If the controller fails, a robot's turntable must be stopped by metal. A fixed pin stands in the base; the piece wanted here hangs under the turntable and runs into it.

- Datum: the turntable's flat underside, and the turning axis.
- The pin is round, 39.8 mm across, 300 mm from the axis. Its top is 20 mm below the underside, and its last 3 mm are tapered.
- At mid-travel the piece stands opposite the pin. Contact must come between 170° and 172° of turn, in both directions.
- The drive can push with 8,000 N m, which is 27 kN at the pin.
- The reducer's case fills the space within 230 mm of the axis. Fixed parts of the base begin 88 mm below the underside.
- The pin may bend in a crash. This piece should stay in place.

The angle of contact fixes the width. With faces 28 mm either side of the centre, the pin touches at asin((28 + 19.9) / 300) = 9.2° before the half turn, which is 170.8°. The block is therefore 56 mm square. At 50 mm high it overlaps the pin by 30 mm.

It is milled from C45 bar and painted. Two 10 mm dowels take the push: 27,000 / (2 × 78.5) = 172 MPa in shear, so the screws are not loaded sideways.

The pin pushes about 35 mm below the mounting face and tries to tip the block. Over the 28 mm to its edge that is 27 × 35 / 28 = 34 kN, or 17 kN for each of two M12 screws. Their heads are sunk 13 mm into the lower face. The dowels stand side by side along the push and the screws in line with the turning axis, so all four fit in the square.

The part in CadQuery (millimetres):

```python
"""Stop block, drawn upside down: z = 0 is the face against the turntable, and z points down. The turning axis is at x = 300, y = 0."""

import math
import cadquery as cq

CLEAR = {3: 3.4, 4: 4.5, 5: 5.5, 6: 6.6, 8: 9, 10: 11, 12: 13.5, 16: 17.5, 20: 22, 24: 25}
STOP_R = 300
STOP_BLOCK_SCREWS, STOP_BLOCK_DOWELS = [(-STOP_R - 13, 0), (-STOP_R + 13, 0)], [(-STOP_R, -17), (-STOP_R, 17)]
STOP_BLOCK = (56, 6)  # side, corner radius
STOP_BLOCK_H = 50


def dowel_hole(d, depth):
    """A reamed hole up from z = 0, with the drill that opens it."""
    r = d / 2
    drill = d - 0.2
    point = drill / 2 * math.tan(math.radians(20))
    return (
        cq.Workplane("XZ")
        .polyline([(0, 0), (r, 0), (r, depth), (drill / 2, depth), (drill / 2, depth + 1), (0, depth + 1 + point)])
        .close()
        .revolve(360, (0, 0), (0, 1))
    )


side, radius = STOP_BLOCK

piece = (
    cq.Workplane("XY")
    .rect(side, side)
    .extrude(STOP_BLOCK_H)
    .edges("|Z")
    .fillet(radius)
)

# screw holes
piece = (
    piece.faces(">Z")
    .workplane(origin=(0, 0, STOP_BLOCK_H))
    .pushPoints([(x + STOP_R, y) for x, y in STOP_BLOCK_SCREWS])
    .cboreHole(CLEAR[12], 20, 13)
)

# dowel holes
for x, y in STOP_BLOCK_DOWELS:
    piece = piece.cut(dowel_hole(10, 25).translate((x + STOP_R, y, 0)))

result = piece
```
